In a robot's last wrist joint, a hollow tube turns with the hand and carries a small slip ring. This part guides the tube's rear end and keeps the slip ring's shaft from turning. Depths are from the rear face of the fixed circuit board.

- Board: 1.6 mm thick, with a 10 mm hole on the axis. Live solder pads are close by.
- Tube: aluminium, 8 mm diameter. It passes the hole, ends at depth 0.5 and turns at up to 38 rpm, without grease.
- Slip ring shaft: its head is 6.9 mm in diameter and lies between depths 0.5 and 3.5. Leads leave it at the rear.
- A fuse, 7 x 2.8 mm, needs a place to be stuck on at the rear, its middle 5 mm off the axis.
- Free room behind the board: 16 mm diameter.
- 120 a year.

Two bores in line do both jobs. The front one is 8.1 mm and lets the tube turn with 0.1 mm of play. It ends 0.5 mm behind the tube, so the tube can't rub on its floor. From there a 7.0 mm bore takes the last 2.5 mm of the shaft's head, which is bonded in.

Outside, a 9.96 mm sleeve fits the board's hole. That leaves a wall of 0.93 mm, enough for a bush that carries almost nothing. Behind the board the part steps out to 12 mm. The step sets its depth and gives the glue a face, and its rear end offers the fuse a ledge.

PA6 runs dry on aluminium and doesn't conduct beside the solder pads. All surfaces are round about one axis, so it is turned from rod in a collet. A mould would cost far more than a year's parts.

The model, in build123d:

```python
"""Slip ring holder. It carries the tube's rear end, and holds the slip ring's shaft still. The part's own z = 0 is the board's rear face, and a depth behind it is -z."""

import math
from dataclasses import dataclass
from build123d import *

SLIP = 0.04  # play of a pilot in its H7 seat, and of a bonded seat
BOARD_T = 1.6


@dataclass(frozen=True)
class Size:
    """One size of joint cartridge. z = 0 is the reducer's output face, and all else lies below it"""
    name: int
    link_d: float
    case: tuple  # reducer: diameter, length, flange thickness, nose diameter
    case_bolts: tuple  # circle, thread, count, length
    output: tuple  # diameter, flange thickness, width of the wave generator
    output_bolts: tuple
    can: tuple  # motor housing: diameter, flange thickness, rear room
    stator: tuple  # diameter, length, bore
    bearing: tuple  # number, bore, diameter, width
    tube: tuple  # diameter, bore, bore of the rotor shaft
    brake: tuple  # diameter, length, screw circle, thread
    board: tuple  # name, screw circle, thread
    ratio: int
    torque: tuple  # rated and peak, N m; the reducer passes 70% of the motor's work
    washer: tuple  # wave washer on the front bearing: thickness, fitted height

    seat_z = property(lambda s: -s.case[1] - s.can[1])
    stator_z = property(lambda s: -s.case[1] - 2.5 - s.stator[1])
    bearing_z = property(lambda s: s.stator_z - 1.5 - s.bearing[3])
    bulkhead_z = property(lambda s: s.bearing_z - 1.5)
    brake_z = property(lambda s: s.bulkhead_z - s.brake[1])
    end_z = property(lambda s: s.brake_z - 6)
    board_z = property(lambda s: s.end_z - BOARD_T)
    room_d = property(lambda s: s.can[0] + 2)
    in_leg = property(lambda s: s.board[0] == "Leg")
    grommet_d = property(lambda s: s.tube[0] + 6)
    wave_z = property(lambda s: s.output[2] - s.case[1])  # the wave generator's face, on which the front bearing stands
    magnet_r = property(lambda s: BOARDS[s.board[0]][1] / 2 + 3)  # of the board's two sensors, and so of the rings that they read
    code_r = property(lambda s: s.magnet_r + 2.75)


S14 = Size(14, 60, (55, 22, 8, 43), (49, 2.5, 4, 16), (34, 10, 7), (25, 4, 4, 10), (42, 3, 31), (38, 12, 22), (6801, 12, 21, 5), (8, 7, 9), (0, 0, 0, 0), ("Wrist", 36, 2), 100, (13, 28), (0.25, 1.5))
S20 = Size(20, 80, (70, 28, 11, 57), (64, 3, 8, 20), (48, 12, 9), (37, 5, 8, 12), (56, 3, 39), (52, 20, 30), (6803, 17, 26, 5), (12, 10, 13.5), (38, 12, 33, 2), ("Arm", 44, 2), 160, (60, 110), (0.35, 1.5))
S40 = Size(40, 134, (126, 44, 20, 105), (116, 5, 8, 35), (88, 18, 14), (66, 8, 8, 20), (102, 5, 84), (94, 20, 56), (6805, 25, 37, 7), (18, 16, 20), (72, 12, 56, 4), ("Leg", 93, 3), 160, (250, 450), (0.5, 2))
BOARDS = {"Wrist": (42, 10, S14), "Arm": (49, 14, S20), "Leg": (100, 20, S40)}  # diameter, middle hole
TUBE_PAST, SLIP_RING, SLIP_RING_STUB = 0.5, (6.9, 14, 3.5), 3  # the cable tube ends behind the board; capsule: diameter, length, diameter of its shaft; length of the shaft's head


def outline(points):
    """A polygon; a third number rounds that corner."""
    with BuildSketch() as sketch:
        Polygon(*[p[:2] for p in points[::1 if sum(a[0] * b[1] - a[1] * b[0] for a, b in zip(points, points[1:] + points[:1])) > 0 else -1]], align=None)
        for x, y, radius in (p for p in points if len(p) > 2 and p[2]):
            fillet(sketch.vertices().sort_by_distance((x, y, 0))[0], radius)
    return sketch.sketch


def turned(profile, edge=0.3):
    """A solid of revolution about z from (diameter, z) corners; square outside corners are chamfered by edge."""
    points = [Vector(d / 2, z) for d, z in profile]
    hand = math.copysign(1, sum(a.cross(b).Z for a, b in zip(points, points[1:] + points[:1])))
    corners = []
    for a, b, c in zip(points[-1:] + points, points, points[1:] + points[:1]):
        u, v = (b - a).normalized(), (c - b).normalized()
        broken = edge and b.X > 0 and u.cross(v).Z * hand > 0.99 and min((b - a).length, (c - b).length) > 2.5 * edge
        corners += [b - u * edge, b + v * edge] if broken else [b]
    with BuildPart() as piece:
        revolve(Plane.XZ * outline([(p.X, p.Y) for p in corners]), Axis.Z)
    return piece.part


bore, hole, stub, end = S14.tube[0] + 0.1, BOARDS["Wrist"][1] - SLIP, SLIP_RING[0] + 0.1, -TUBE_PAST - SLIP_RING_STUB

result = turned([(bore, BOARD_T), (hole, BOARD_T), (hole, 0), (12, 0), (12, end), (stub, end), (stub, -TUBE_PAST - 0.5), (bore, -TUBE_PAST - 0.5)])
```
